Liquid leaves a sprayer's stainless tank at two places, through the rear wall and through the flat bottom of the sump, both of 1.5 mm sheet, and this piece makes the threaded connection at each. Outside, it takes a G1 male fitting with 14 or 16 mm of thread; inside the rear wall, a stainless suction tube of 40 mm diameter and 2 mm wall is joined to its inner end, while in the sump no liquid may be trapped around it. It is wetted by spray chemicals at low pressure, has to hold a valve that is worked by hand, and is needed 600 times a year.

Sheet of 1.5 mm can't hold a pipe thread, so I turn a thick ring from 304 bar and weld it in. The collar is 50 mm across and 20 mm long. With the G1 thread right through, it has 8.4 mm of wall, and the fittings' 16 mm of thread find full depth.

A 44 mm spigot centres the boss in the sheet's hole. It is 1.5 mm long, exactly the sheet's thickness, so it ends flush inside and leaves no lip for liquid to stand behind. The 3 mm shoulder beside it rests on the outside of the sheet and stops the boss at the right depth for welding.

The spigot's end face also receives the 40 mm suction tube, with 2 mm left all round for its weld. One shape therefore serves both places. It is passivated after welding.

CAD program (CadQuery, mm):

```python
"""Tank boss."""

import cadquery as cq

G1 = (33.25, 2.309)
BOSS_D, BOSS_SPIGOT, BOSS_H, BOSS_IN = 50, 44, 20, 1.5

thread = G1

result = (
    cq.Workplane("XY")
    .circle(BOSS_D / 2)
    .circle(thread[0] / 2)
    .extrude(BOSS_H)
    .union(
        cq.Workplane("XY")
        .circle(BOSS_SPIGOT / 2)
        .circle(thread[0] / 2)
        .extrude(-BOSS_IN)
    )
)
```
